- Keeps a suspension damper centred on its upper pin, with one part on each side of the damper's eye.
- The pin is 15.92 mm across and spans two frame plates, 92 mm between their inner faces.
- The eye is 24 mm wide and 27 mm across, and swings through about 13 degrees over the suspension's full travel.
- Only light side forces reach the part; the pin carries the damper's load.
- Slush and road salt, no greasing.
- The need is 1,600 a year.

Each side leaves (92 - 24) / 2 = 34 mm between eye and plate. The spacer is 33.7 long, so the eye keeps a little play and swings without being pinched.

It is a plain sleeve turned from acetal rod. A steel tube could rust on to the pin and would rub the eye's face; acetal does neither and needs no grease. The 16.12 mm bore is 0.2 over the pin, since acetal shrinks more than steel in the cold: from 20 °C down to -30 °C that takes about 0.08 mm of the play. Wet does no harm, as the bore of a loose sleeve widens when it swells.

At 22 mm outside, the wall is 2.9 mm and the end bears on the 27 mm eye without standing over its rim. Half-millimetre chamfers at both bore mouths help it on to the pin.

CAD program (FreeCAD, mm):

```python
"""Damper spacer."""

import FreeCAD as App
import Part
from FreeCAD import Vector

LEAD_IN = 0.5
FRAME_U = 46
PIN_D = 16
BUSH_BORE = PIN_D + 0.12  # loose on the 15.92 pin, also in frost
EYE_W = 24

d = 22
inside = BUSH_BORE
length = FRAME_U - EYE_W / 2 - 0.3
edge = LEAD_IN

shaft = Part.makeCylinder(d / 2, length, Vector(0, 0, 0))
bore = Part.makeCylinder(inside / 2, length + 2, Vector(0, 0, -1))
part = shaft.cut(bore)
part = part.makeChamfer(edge, [e for e in part.Edges if isinstance(e.Curve, Part.Circle)])

result = part
Part.show(result)
```
